Users bolt grippers to this part, at the end of a collaborative arm. It also closes the arm's end and lets a status light out.

Heights run from the tool face into the arm; angles run from the tool face's 6 mm pin hole, anticlockwise as seen from inside the arm:
- Tool face to ISO 9409-1-50-4-M6, with 63 mm pilot, 31.5 mm recess and 6 mm pin hole.
- Arm's rim at 14.7 mm: 85 mm outside, with a 64 mm centring bore 2.3 mm deep, eight M3 threads on a 70 mm circle from 22.5°, and a 3 mm pin hole at radius 35 mm, 30.5°.
- Light ring, 78 mm bore, 84.8 mm outside, between 10.2 and 14.7 mm. Eight lamps inside shine outward at 45° steps from 0°.
- Circuit board, 58 mm across, on two M3 posts at radius 20.5 mm, at 90° and 270°, standing at 10.2 mm.
- Payload 4 kg; dust and splashes outside.

1,000 needed yearly.

Tool pilot, recess and arm spigot must share an axis, so the part is turned from 6061-T6 bar; windows and holes follow.

The solid part is 10.2 mm thick. The M6 holes are blind and flat-bottomed: 7.5 mm of thread in a hole 9.1 mm deep leaves 1.1 mm of metal, so no dirt enters through them. A 5 mm drill's point is 1.5 mm long and would break through if drilled to 9.1 mm at full diameter. So the drill stops with its tip at 9 mm, and an end mill flattens the floor at 9.1 mm. The threads are milled, as only 1.6 mm is left under them for a tap's lead. Above the 6 mm deep recess, 4.2 mm remains.

A standing wall inside the light ring carries the load to the arm's rim. Eight windows, 12 mm wide, cut it for the lamps. The M3 screws pass midway between them, with heads sunk below the outer step and clear of the 63 mm pilot.

A 63.96 mm spigot, 2 mm high, centres the part, and a pressed 3 mm pin clocks it. The pin fits between a screw hole and a window with over 1 mm of metal on each side.

The part in build123d (millimetres):

```python
"""Tool flange. Z runs into the arm from the tool face, which lies at Z = -54.2; Z = 0 is the last joint's seam."""

import math
from dataclasses import dataclass
from functools import cache
from build123d import *

TOOL_LENGTH = 113.2
FIT = 0.02
LEAD = 0.5
SEAT_PRESS = 0.008
STRETCH = 0.979
PIN_BACK = 4
PITCH = {2: 0.4, 3: 0.5, 4: 0.7, 6: 1.0, 20: 1.5}
CLEARANCE = {2: 2.2, 3: 3.4, 4: 4.5, 6: 6.6, 10: 11}


@dataclass(frozen=True)
class Size:
    """One size of joint. Z runs from the seam at the output toward the lid, X toward the branch."""

    name: str
    r: float  # outside radius at the seams
    belly: tuple  # widest radius, and its height
    lid_r: float
    axis_z: float  # height of the branch's axis
    branch: float  # from the joint's axis to the branch's seam
    rim: tuple  # height of the housing's rim: far side, middle, branch side
    lid_edge: tuple  # the same for the lid's lower edge
    ring: float  # width of the seam ring
    skirt: float  # where the housing begins
    neck_r: float  # the neck that holds the next piece under ring and band
    bore_r: float
    neck: float
    seat: float
    neck_screws: int
    neck_screw: float
    screw: int  # thread of the neck's and the gear's screws
    gear_r: float  # the gear and its bearing
    race_r: float
    spline_r: float
    cup_r: float
    gear_z: tuple  # circular spline's face, bearing's face, flexspline's flange, bearing plate, housing's shoulder
    gear_circle: float
    gear_screw: float
    output_circle: float
    output_screws: int
    output_screw: float
    seals: tuple  # bores of the O-rings at the output and at the bearing plate
    shaft_r: float
    shaft_ring: tuple  # thickness, width and groove depth of the snap ring that holds the wave generator: SW 30 or SW 25
    wave_stock: float  # of the wave spring behind the floating bearing
    rotor: tuple  # inside radius, outside radius, length
    stator: tuple  # outside radius, length
    lid_screws: tuple  # radius, count, first angle
    preload: tuple  # force and stock of the brake's wave spring
    board_r: float
    heat_block: tuple  # section of its bar

    @property
    def screw_z(self):
        return (self.ring + self.skirt) / 2

    @property
    def pin(self):
        """Diameter and length of the pin that clocks a spigot."""
        return self.screw, 2 * self.screw

    @property
    def slot_z(self):
        """The floor of that pin's slot."""
        return self.neck - PIN_BACK - self.pin[0] / 2 - 0.3

    @property
    def seal_stretch(self):
        """How much a gap band's radii grow as it goes onto its neck."""
        return round(SEAL_STRETCH * self.neck_r, 1)

    @property
    def band_bore(self):
        return round(STRETCH * self.neck_r, 1)

    @property
    def band_edge(self):
        return tuple(z + GASKET_FITTED for z in self.rim)

    @property
    def bearing_r(self):
        return self.shaft_r + BEARING_SECTION

    @property
    def room_r(self):
        return self.gear_r + 1

    @property
    def web(self):
        return self.gear_z[4] + 1 + self.stator[1]

    @property
    def deck(self):
        """The face that carries the brake's catch and the boards."""
        return self.web + WEB + POCKET

    @property
    def ledge(self):
        return self.deck + (LID_POST if self is LARGE else DRIVE_Z + BOARD + POSTS[2]) + WALL


LARGE = Size("Large", r=58, belly=(60.6, 66), lid_r=58.8, axis_z=79, branch=67, rim=(75, 114, 139.5), lid_edge=(97, 126, 143), ring=7.5, skirt=15.5,
             neck_r=55.5, bore_r=51.5, neck=17.5, seat=6, neck_screws=16, neck_screw=10, screw=4, gear_r=55, race_r=45.5, spline_r=42.5, cup_r=31.5,
             gear_z=(15, 22, 44, 47.5, 52), gear_circle=51, gear_screw=40, output_circle=38.5, output_screws=12, output_screw=25, seals=(67, 93),
             shaft_r=15, shaft_ring=(1.5, 2.3, 0.4), wave_stock=0.46, rotor=(17.5, 29.5, 21), stator=(47, 29),
             lid_screws=(52, 4, 45), preload=(170, 0.48), board_r=54, heat_block=(40, 20))
SMALL = Size("Small", r=42.5, belly=(45.2, 48), lid_r=43.2, axis_z=59, branch=47, rim=(55, 83, 104.5), lid_edge=(71, 92, 108.5), ring=4.5, skirt=11,
             neck_r=40.5, bore_r=37.5, neck=13, seat=3, neck_screws=12, neck_screw=8, screw=3, gear_r=40, race_r=32.4, spline_r=30, cup_r=22,
             gear_z=(9.5, 16.5, 33, 35.5, 38.5), gear_circle=37, gear_screw=30, output_circle=27, output_screws=8, output_screw=20, seals=(46, 66),
             shaft_r=12.5, shaft_ring=(1.2, 1.75, 0.3), wave_stock=0.4, rotor=(14, 19.3, 12), stator=(32.5, 19),
             lid_screws=(36.5, 3, 60), preload=(45, 0.3), board_r=40.4, heat_block=(25, 10))
BEARING_SECTION = 6
WALL, BOARD = 2.2, 1.6  # mouldings, circuit boards
SEAL_STRETCH = 0.011
GASKET_FITTED = 2
POSTS = (12, 8, 16)
LID_POST = 50
POST_STUD = 5
WEB = 4.5
POCKET = 7
ENCODER_Z = POSTS[0]
DRIVE_Z = ENCODER_Z + BOARD + POSTS[1]
MODULE_END = -39.5
MODULE_BORE = 35
MODULE_MOUTH = 30
LIGHT_END, LIGHT_BORE, WINDOWS, WINDOW_WIDTH = -44, 39, 8, 12
FLANGE_FACE, FLANGE_STEP = SMALL.axis_z - TOOL_LENGTH, -50
FLANGE_PILOT, FLANGE_RECESS, FLANGE_CIRCLE, FLANGE_DOWEL = 63, 31.5, (25, 4, 45), 6  # ISO 9409-1-50-4-M6
FLANGE_THREAD, FLANGE_DRILLED = 7.5, 9.1  # blind, to keep dust and water out
FLANGE_SCREWS, FLANGE_SCREW_Z = (35, 8, 22.5), -46.5
SPIGOT_R, SPIGOT, FLANGE_PIN, FLANGE_PIN_AT = 32, 2, (3, 8), (35, 30.5)  # they centre and clock the flange on the body
TOOL_POSTS = (20.5, 2, 90)
UP = (Align.CENTER, Align.CENTER, Align.MIN)
DOWN = (Align.CENTER, Align.CENTER, Align.MAX)


def polar(r, angle):
    return r * math.cos(math.radians(angle)), r * math.sin(math.radians(angle))


def bolt_circle(r, count, first=0):
    return [polar(r, first + 360 * k / count) for k in range(count)]


def facing(z, points, up=True):
    """Places on a level face, with Z out of the work."""
    return [Pos(x, y, z) * Rot(0 if up else 180, 0, 0) for x, y in points]


def half_section(points):
    """A closed outline of (radius, height), to revolve about Z."""
    with BuildSketch(Plane.XZ) as sketch:
        with BuildLine():
            Polyline(*points, close=True)
        make_face()
    return sketch.sketch


def tap_depths(d, engaged):
    """Depths of thread and of drilled hole for a screw that goes in so far."""
    return engaged + 2 * PITCH[d], engaged + 4 * PITCH[d]


@cache
def tapped(d, engaged):
    """A blind tapped hole, from Z = 0 down."""
    thread, drilled = tap_depths(d, engaged)
    core = (d - PITCH[d]) / 2
    with BuildPart() as hole:
        revolve(half_section([(0, 0.2), (d / 2, 0.2), (d / 2, -thread), (core, -thread), (core, -drilled), (0, -drilled - 0.6 * core)]), Axis.Z)
    return hole.part


@cache
def reamed(d, depth):
    """A blind reamed hole, from Z = 0 down."""
    with BuildPart() as hole:
        Cylinder(d / 2, depth, align=DOWN)
        Cylinder(round(d - 0.2, 1) / 2, depth + 0.5, align=DOWN)
    return hole.part


def flange_outline():
    r, pilot, recess, wall = SMALL.r - 0.4, FLANGE_PILOT / 2, FLANGE_RECESS / 2, LIGHT_BORE - 0.15
    spigot, top = SPIGOT_R - FIT, MODULE_END + SPIGOT
    return [(0, FLANGE_FACE + 6), (recess, FLANGE_FACE + 6), (recess, FLANGE_FACE + LEAD), (recess + LEAD, FLANGE_FACE), (pilot - LEAD, FLANGE_FACE), (pilot, FLANGE_FACE + LEAD),
            (pilot, FLANGE_STEP), (r - 3, FLANGE_STEP), (r, FLANGE_STEP + 3.5), (r, LIGHT_END), (wall, LIGHT_END), (wall, MODULE_END - LEAD), (wall - LEAD, MODULE_END),
            (spigot, MODULE_END), (spigot, top - 0.3), (spigot - 0.3, top), (MODULE_MOUTH, top), (MODULE_MOUTH, LIGHT_END), (0, LIGHT_END)]


with BuildPart() as part:
    revolve(half_section(flange_outline()), Axis.Z)
    with Locations((0, 0, LIGHT_END)), PolarLocations(MODULE_BORE, WINDOWS):  # the lamps shine through these
        Box(16, WINDOW_WIDTH, 8, align=UP, mode=Mode.SUBTRACT)
    with Locations(facing(MODULE_END, [polar(*FLANGE_PIN_AT)])):
        add(reamed(FLANGE_PIN[0] - 2 * SEAT_PRESS, FLANGE_PIN[1] / 2), mode=Mode.SUBTRACT)
    with Locations(facing(FLANGE_SCREW_Z, bolt_circle(*FLANGE_SCREWS))):
        Cylinder(CLEARANCE[3] / 2, 10, align=UP, mode=Mode.SUBTRACT)
        Cylinder(3, 10, align=DOWN, mode=Mode.SUBTRACT)
    with Locations(facing(FLANGE_FACE, bolt_circle(*FLANGE_CIRCLE))):
        Cylinder(3, FLANGE_THREAD, align=UP, mode=Mode.SUBTRACT)
        Cylinder(2.5, FLANGE_DRILLED, align=UP, mode=Mode.SUBTRACT)
    with Locations((FLANGE_CIRCLE[0], 0, FLANGE_FACE)):
        Cylinder(FLANGE_DOWEL / 2, FLANGE_DOWEL, align=UP, mode=Mode.SUBTRACT)
        Cylinder(FLANGE_DOWEL / 2 - 0.1, FLANGE_DOWEL + 0.5, align=UP, mode=Mode.SUBTRACT)
    with Locations(facing(LIGHT_END, bolt_circle(*TOOL_POSTS))):
        add(tapped(3, POST_STUD), mode=Mode.SUBTRACT)

result = part.part
```
